- Swivelling holder for the small front roller that steadies a cleaning robot.
- Datum: the swivel axis; heights from the floor.
- It turns in a round well 48 mm across, with its roof at 33 mm. The robot's belly is at 10 mm.
- A steel stem, 4 mm in diameter with a head 6.4 mm across and 1.3 mm high, joins it to the chassis above and turns with it.
- Roller: 22 mm in diameter and 21 mm long, on a steel axle 3 mm in diameter and 30 mm long. The axle is 8 mm behind the swivel axis and 11 mm up.
- Load: about 6 N (a 3 kg robot, mass centre some 23 mm ahead of the drive axles, roller 118 mm ahead).
- Owners pull roller and axle out by hand to clear hair, many times over the robot's life.
- It meets door sills while rolling forward.
- Yearly need: 200,000.

Repeated removal by hand decides the material: the axle has to snap in and out of something springy. Acetal does that, and its hub also slides well on the well's roof.

Each end of the axle sits in a fork cut into the pocket's 1.8 mm wall. A jaw stands 0.55 mm inside the axle's flank. A slit frees it over about 9.5 mm, so snapping strains its 1.55 mm root by 1.5 x 1.55 x 0.55 / 9.5² = 1.4%, which acetal stands many times.

The body is a shell 44.2 mm across, which leaves almost 2 mm around it in the well. Its underside is 5 mm above the floor, and the front slopes up at 37 degrees, so that it rides onto a sill instead of butting against it.

The hub ends at 32.95 mm and takes the load on the roof. The stem is pressed into a 3.96 mm bore. Injection moulding forms pocket and forks from below and the space behind each jaw from above, without slides.

The part in CadQuery (millimetres):

```python
"""Caster body."""

import math
import cadquery as cq

DRAFT = 0.6
BOSS_DRAFT = 1
CASTER_TRAIL = 8
CASTER_R = 11
CASTER_ROOF_Z = 33
CASTER_POCKET, CASTER_POCKET_Z, CASTER_RIM_Z = (-11, 11, -4.5, 25), 23, 26
STEM_R = 2
CASTER_AXLE, CASTER_JAW = (3, 30), 0.95


def polar(r, angle, at=(0, 0)):
    """The point at r from at; in the side view (y, z), the angle counts from straight down toward the rear."""
    return at[0] + r * math.sin(math.radians(angle)), at[1] - r * math.cos(math.radians(angle))


def caster_block(z1, r, grow=0):
    """The pocket's outline, grown and with rounded corners, drawn up from z = 4 with draft."""
    x0, x1, y0, y1 = CASTER_POCKET
    outline = cq.Sketch().rect(x1 - x0 + 2 * grow, y1 - y0 + 2 * grow).vertices().fillet(r)
    return (
        cq.Workplane("XY", origin=((x0 + x1) / 2, (y0 + y1) / 2, 4))
        .placeSketch(outline)
        .extrude(z1 - 4, taper=DRAFT)
    )


def caster_skin(t):
    top = CASTER_RIM_Z if t == 0 else CASTER_RIM_Z + 4
    side = (
        cq.Workplane("YZ", origin=(-25, 0, 0))
        .polyline([(-24, 19.5 + 1.25 * t), (-5, 5 + 1.25 * t), (1.7, 0), (30, 0), (30, 32), (-24, 32)])
        .close()
        .extrude(50)
    )
    return (
        cq.Workplane("XZ")
        .moveTo(0, 5 + t)
        .lineTo(16 - 0.6 * t, 5 + t)
        .threePointArc((20.6 - t, 12 + 0.4 * t), (22 - t, 21))
        .lineTo(22.1 - t, top)
        .lineTo(0, top)
        .close()
        .revolve(360, (0, 0), (0, 1))
        .rotate((0, 0, 0), (0, 0, 1), 97)
        .intersect(side)
    )


boss = (
    cq.Workplane("XY", origin=(0, 0, CASTER_POCKET_Z + 1))
    .circle(8.6 / 2)
    .extrude(CASTER_ROOF_Z - 0.05 - (CASTER_POCKET_Z + 1), taper=1.5)
)
stem_hole = (
    cq.Workplane("XY", origin=(0, 0, CASTER_POCKET_Z))
    .circle(STEM_R - 0.02)
    .extrude(CASTER_ROOF_Z - CASTER_POCKET_Z)
)
stem_lead = (
    cq.Workplane("XY", origin=(0, 0, CASTER_POCKET_Z))
    .circle(STEM_R + 0.125)
    .extrude(CASTER_ROOF_Z - 3 - CASTER_POCKET_Z, taper=BOSS_DRAFT)
)

body = (
    caster_block(CASTER_POCKET_Z + 1.8, 3.8, 1.8)
    .intersect(caster_skin(0.9))
    .union(caster_skin(0).cut(caster_skin(1.8)))
    .union(boss)
    .cut(caster_block(CASTER_POCKET_Z, 2))
    .cut(stem_hole)
    .cut(stem_lead)
)

# The roller and its axle pull out of the forks by hand, to clear hair
y, z, r = CASTER_TRAIL, CASTER_R, CASTER_AXLE[0] / 2
x0, x1 = CASTER_POCKET[1] - 0.5, CASTER_AXLE[1] / 2 + 0.3
fork_side = cq.Workplane("YZ", origin=(x0, 0, 0))

# the axle's seat and throat
seat = (
    fork_side.moveTo(y - r - 0.4, 4)
    .lineTo(y + r + 0.4, 4)
    .lineTo(y + r, z)
    .threePointArc(polar(r, 140, (y, z)), polar(r, 205, (y, z)))
    .lineTo(y - 0.7, z - 1.3)
    .lineTo(y - CASTER_JAW, z - 1.3)
    .lineTo(y - CASTER_JAW, z - 1.7)
    .close()
    .extrude(x1 - x0)
)
# the slit ahead of the sprung jaw
slit = (
    fork_side.polyline([(y - 4.3, 4), (y - 3.05, 4), (y - 3.2, 19), (y - 4.15, 19)])
    .close()
    .extrude(x1 - x0)
)
# the window round each end of the axle
window = (
    cq.Workplane("XY", origin=((x0 + 2.3 + x1 + 0.1) / 2, (y - 4.35 + y + r + 0.5) / 2, 4))
    .rect(x1 + 0.1 - (x0 + 2.3), r + 0.5 + 4.35)
    .extrude(z + 0.5 - 4, taper=DRAFT)
)
behind_jaw = (
    fork_side.polyline([
        (y - CASTER_JAW, z - 1.3),
        (y - 0.58, z - 1.3),
        (y - 0.35, CASTER_RIM_Z),
        (y - 1.75, CASTER_RIM_Z),
        (y - 1.52, z - 0.55),
    ])
    .close()
    .extrude(3)
)

for room in (seat, slit, window, behind_jaw):
    body = body.cut(room).cut(room.mirror("YZ"))

result = body
```
